Four level braces meet under the middle of a farm drone, and this part joins them and carries a radar. With its centre as datum, the braces are tubes of 16 mm outside diameter whose axes lie in one plane and point at the centre. They arrive at 54.6° either side of the line across the aircraft, on both its left and right. Each tube's end stops 17.7 mm from the centre. A hard landing pulls about 270 N along each brace. The 0.38 kg radar hangs below with a flat top 95 mm across and two M5 threads, 9 mm deep, at 28 mm left and right of the centre; its screws go in from above. Crop, mud and wash water reach the part, and 400 are made a year.

The tubes are bonded into sockets, so the joint needs no welding and no holes in thin tube. At 400 a year I turn a plain disc from 6061-T6 bar and bore the four sockets at their angles; no dedicated tool is needed.

The disc is 80 mm across. That gives each tube about 22 mm in its socket, or 1,100 mm² of bond, and 270 N puts only 0.25 MPa on it. A height of 22 mm leaves nearly 3 mm of metal above and below the 16.1 mm bores. A 22 mm hole runs through the middle.

The radar's screws pass between the sockets. Their heads are sunk 8 mm, which leaves 14 mm under them, so an M5 × 20 screw reaches 6 mm into the radar's thread. The rims are chamfered by 1 mm and the part is anodised.

The part in CadQuery (millimetres):

```python
"""Brace hub."""

from math import atan2, degrees
import cadquery as cq

ARM_Z = 660
FRAME_H = 60
BELLY_Z = ARM_Z - FRAME_H / 2
RAIL_X = 165
RAIL_W = 25
RAIL_MID = RAIL_X + RAIL_W / 2
LEG_D = 30
LEG_Y = 211
SKID_X = 269
SKID_Y = 400
SADDLE_T = 3
BRACE_Z = 232
BRACE_D = 16
BRACE_START = 17
BRACE_HUB_D = 80
BRACE_HUB_H = 22
RADAR_SCREW = 28
SIDES = (1, -1)
CORNERS = [(1, -1), (1, 1), (-1, 1), (-1, -1)]
CLEAR = {3: 3.4, 4: 4.5, 5: 5.5, 6: 6.6, 8: 9, 12: 12.5, 20: 20.5}
POINT = 0.3  # height of a drill's point, in diameters

LEG_TOP_Z = BELLY_Z - SADDLE_T
BRACE_HUB_BORE, RADAR_SINK = 22, 8
RADAR_SCREWS = [(s * RADAR_SCREW, 0) for s in SIDES]


def brace_angle(sx, sy):
    """The direction from the hub to the brace's knot on the leg, in degrees from +x."""
    share = (LEG_TOP_Z - BRACE_Z) / (LEG_TOP_Z - LEG_D / 2)
    x = RAIL_MID + (SKID_X - RAIL_MID) * share
    y = LEG_Y + (SKID_Y - LEG_Y) * share
    return degrees(atan2(sy * y, sx * x))


hub = (
    cq.Workplane("XY")
    .circle(BRACE_HUB_D / 2)
    .extrude(BRACE_HUB_H / 2, both=True)
    .faces("<Z or >Z")
    .edges()
    .chamfer(1)
)
bore = cq.Workplane("XY").circle(BRACE_HUB_BORE / 2).extrude(BRACE_HUB_H, both=True)
hub = (
    hub.cut(bore)
    .copyWorkplane(cq.Workplane("XY", origin=(0, 0, BRACE_HUB_H / 2)))
    .pushPoints(RADAR_SCREWS)
    .cboreHole(CLEAR[5], 10, RADAR_SINK)
)

brace_hole_d = BRACE_D + 0.1
brace_hole = (
    cq.Workplane("XZ")
    .polyline([
        (BRACE_HUB_D / 2, 0),
        (BRACE_HUB_D / 2, brace_hole_d / 2),
        (BRACE_START, brace_hole_d / 2),
        (BRACE_START - POINT * brace_hole_d, 0),
    ])
    .close()
    .revolve(360, (0, 0, 0), (1, 0, 0))
)
for corner in CORNERS:
    hub = hub.cut(brace_hole.rotate((0, 0, 0), (0, 0, 1), brace_angle(*corner)))

result = hub
```
